The drive unit of a warehouse vehicle rocks up to 4° each way on a fore-and-aft pin, so that both tyres follow the floor. One of these carries the pin in each of two steel plates.

- Plate: 12 thick, with a 20 mm hole.
- Pin: blackened C45 steel, 15.88 in diameter.
- A lug of the swivelling yoke faces the plate's outer side, 2.7 away, and turns against this part.
- Load: up to 2.1 kN across the pin and 0.95 kN along it, when the brakes lock.
- Motion is slow and small, with dust about, and nobody will grease it often.
- 400 a year.

The load along the pin needs a face to run on, so this is a flanged bush. I turn it from phosphor bronze, which runs well on steel at slow, small swings. At 400 a year, bar work in one chucking keeps bore and flange true to each other without tooling.

The body is 12 long, the plate's thickness, and 20.06 in diameter, so it presses into the 20 mm hole and stays. Pressing closes the bore a little. I therefore bore it to 16.00, 0.12 over the pin, and it still turns freely.

The flange is 28 in diameter and 2 thick, which leaves 0.7 mm of end play to the lug. Across the pin the pressure is 2100/(16 x 13) = 10 MPa, and on the flange about 2.4 MPa, both modest for this bronze. Chamfers of 0.5 lead the bush into the plate and the pin into the bush.

CAD program (build123d, mm):

```python
"""Rock bush."""

from build123d import *

pivot_t = 12
rock_pin_d = 16
rock_bush = (20, 28, 2)
bush_grip = 0.06
ON = (Align.CENTER, Align.CENTER, Align.MIN)


def rounds(z, *steps, mode=Mode.ADD):
    """Round steps (diameter, length) along z, one after the other."""
    for d, long in steps:
        with Locations((0, 0, z)):
            Cylinder(d / 2, long, align=ON, mode=mode)
        z += long


def rims(piece, *places):
    """The round edges at (diameter, z)."""
    return [e for e in piece.edges().filter_by(GeomType.CIRCLE) for d, z in places
            if abs(2 * e.radius - d) < 0.09 and (e.arc_center - Vector(0, 0, z)).length < 0.001]


d, flange, flange_t = rock_bush
with BuildPart() as bush:
    rounds(-pivot_t, (d + bush_grip, pivot_t), (flange, flange_t))
    rounds(-pivot_t, (rock_pin_d, pivot_t + flange_t), mode=Mode.SUBTRACT)
    chamfer(rims(bush, (d, -pivot_t), (rock_pin_d, -pivot_t), (rock_pin_d, flange_t)), 0.5)

result = bush.part
```
